A ported bottle cap needs a seal between its insert and the neck's rim, 50,000 a year. Measured down from the insert's flat 34.5 mm flange, a 24.2 mm pilot carries the seal, and two ridges 24.7 mm across begin 2 mm down. The rim is 34.8 mm outside with a bore anywhere from 25 to 29 mm, and is pressed up with 350 N against 0.14 bar in the bottle. On its way in, the seal passes thread crests of 35.2 mm bore. It must stay on the pilot when the cap is lifted off, peel off by hand for washing, and bear media, 70% ethanol and 121 °C steam.

Since the rim's bore varies by 4 mm, a plain flat ring is the safe form: it bears on every rim without having to fit its bore. Silicone bears the steam and the ethanol, and at 40 Shore A it should give about 0.4 mm under the clamp load on a middling rim.

The thickness is 2 mm, a sheet size that fills the space above the ridges. A bore of 22.7 mm stretches 6.6% onto the pilot, enough to hold on without glue and still peel off. Stretching also swells the outside, so I cut it at 33.5 mm; fitted, it reaches 34.5 mm, level with the flange and 0.35 mm a side clear of the thread crests. Pressure on the rim runs from 0.8 MPa on a 25 mm bore to 1.3 MPa on 29 mm, far above the bottle's 0.014 MPa. One stroke of a steel-rule die cuts hole and outline together, which keeps them concentric.

The model, in OpenSCAD:

```openscad
// Gasket. z = 0 is its lower face, toward the neck's rim; the insert's flange bears on it at z = 2.

$fn = 96;

gasket_d = 33.5;  // 40 Shore A, 34.5 across when fitted, for a 38-430 rim with a bore of 25 to 29
gasket_t = 2;
gasket_stretch = 1.5;
pilot_d = 24.2;
gasket_bore = pilot_d - gasket_stretch;

module gasket() {
    linear_extrude(gasket_t)
        difference() {
            circle(d = gasket_d);
            circle(d = gasket_bore);
        }
}

gasket();
```
